This is the stiff back of a robot's soft bumper, for its front and rear: four a year.

Measure from the middle and the lower edge. Behind it, packers rest on the frame, centred at 0 and 220 mm to each side; the outer ones are 50 mm wide. A metal bracket is fixed to the inner face with three 3.5 x 16 mm self-tapping screws through 3 mm of metal, at 0 and 85 mm to each side, 70 mm up. Flat plates tie the corners: 3 x 20 mm self-tapping screws go down through 4 mm of metal into the top edge, 141 mm up, at 287 and 337 mm to each side and 9 mm behind the outer face. The neighbouring bumpers' inner faces are 748 mm apart.

Foam is glued to the front. A cloth cover is drawn round to the back, where students must be able to renew it. A collision spreads about 4.6 kN over the length.

Glued foam, self-tapping screws and a cloth that can be stapled all suit wood. Planed spruce is light and cheap, and a broken board is soon replaced.

The board is 732 x 141 x 18 mm. It leaves 8 mm at each end, so this bumper slides on between its neighbours. At 18 mm thick, the corner screws enter the middle of the edge.

The ends overhang the outer packers by 121 mm. With 4.6 kN spread evenly, or 6.3 N/mm, the moment there is 6.3 x 121² / 2 = 46 N m. A section modulus of 7614 mm³ gives 6 MPa, which sound spruce takes well. A blow on one end alone is far harsher, and needs a test.

All screw places have pilot holes, drilled in a jig so that the wood does not split: 2.4 mm by 14 mm deep in the face, which stays short of the front, and 2.1 mm by 18 mm deep in the top edge.

The model, in CadQuery:

```python
"""End bumper board, lying on its outer face: the inner face is up, the middle on x = 0 and the lower edge on y = 0."""

import cadquery as cq

TUBE_D = 50
BOARD_OUT, BOARD_T, BOARD_H = 392, 18, 141
END_BOARD_L = 732
CORNER_SCREWS = (55, 105)
BRACKET_SCREWS = (-85, 0, 85)
BRACKET_SCREW_Z = 19
NUT_FLANGE = 1

length = END_BOARD_L

result = (
    cq.Workplane("XY")
    .box(length, BOARD_H, BOARD_T, centered=(True, False, False))
    .faces(">Z")
    .workplane(origin=(0, 0, BOARD_T))
    .pushPoints([(x, TUBE_D + NUT_FLANGE + BRACKET_SCREW_Z) for x in BRACKET_SCREWS])
    .hole(2.4, 14)
    .faces(">Y")
    .workplane(origin=(0, BOARD_H, 0))
    .pushPoints([(s * (BOARD_OUT - at), BOARD_T / 2) for s in (-1, 1) for at in CORNER_SCREWS])
    .hole(2.1, 18)
)
```
